The front skin of a robot's round head, 330 mm across, stands on a neck plate and ends under a light ring whose lower edge is 322 mm above that plate. A matching rear skin meets it at the sides. Lamps stand in a recess on each side, which takes 29 degrees forward of the side's middle and is roofed 266 mm up. In front, a screen's frame is bonded in from behind: it follows a 162 mm radius, is 248 mm wide, and reaches from 20 to 272 mm. Two microphone places lie 18.5 degrees off the middle at 294 mm. Lugs bonded inside, between screen and recess, carry the skin. Expect daily wiping with disinfectant. Yearly need: 600.

All the outlines lie on one cylinder, so the skin is cut from flat 3 mm ASA sheet and draped hot over a drum. ASA stands the wiping and the stray ultraviolet of the lamps better than ABS.

The skin is 321.5 mm high, which leaves 0.5 mm under the light ring, and stops short of a half circle for a 1 mm seam. Its sides are cut back by 29 degrees up to 266 mm for the lamps. Above that it runs on as a full band to meet the rear skin.

The screen's opening spans 90.5 degrees and reaches from 30 to 262 mm. The frame behind therefore laps it by 10 mm above and below and by about 13 mm at each side, which is room for the bond. Between opening and recess a strip 45 mm wide remains for the frame's edge and the lugs. Two 9 by 3 mm slots serve the microphone places.

The part in CadQuery (millimetres):

```python
"""Head front."""

import math
import cadquery as cq

WALL = 3
SEAM = 1
HEAD_Z, HEAD_R = 1021, 165
RING_Z = 1343
RECESS_SPAN = 58
SURROUND_SPAN = 90.5
SURROUND_Z = 1051
SURROUND_H = 232
MIC_BEARING, MIC_Z, MIC_SLOT = 18.5, 1315, (9, 3)
CROWN_PLATE_Z = 1287


def turn_of(arc, r):
    return math.degrees(arc / r)


def arc_wall(r, t, z, h, span, bearing=0):
    """A length of round wall of outer radius r, centred on a bearing."""
    return (
        cq.Workplane("XZ")
        .moveTo(r - t / 2, z + h / 2)
        .rect(t, h)
        .revolve(span, (0, 0, 0), (0, 1, 0))
        .rotate((0, 0, 0), (0, 0, 1), bearing - 90 - span / 2)
    )


HEAD_H, RECESS_H = RING_Z - 0.5 - HEAD_Z, CROWN_PLATE_Z - HEAD_Z
HEAD_SPAN = 180 - turn_of(SEAM, HEAD_R)


def head_shell():
    shell = arc_wall(HEAD_R, WALL, 0, HEAD_H, HEAD_SPAN)
    for bearing in (-90, 90):
        shell = shell.cut(arc_wall(HEAD_R + 1, WALL + 2, 0, RECESS_H, RECESS_SPAN, bearing))
    return shell


part = head_shell().cut(
    arc_wall(HEAD_R + 1, WALL + 2, SURROUND_Z - HEAD_Z, SURROUND_H, SURROUND_SPAN)
)

mic_slot = (
    cq.Workplane("XZ", origin=(0, -HEAD_R - 1, MIC_Z - HEAD_Z))
    .slot2D(*MIC_SLOT)
    .extrude(-4 * WALL)
)
for side in (-1, 1):
    part = part.cut(mic_slot.rotate((0, 0, 0), (0, 0, 1), side * MIC_BEARING))

result = part
```
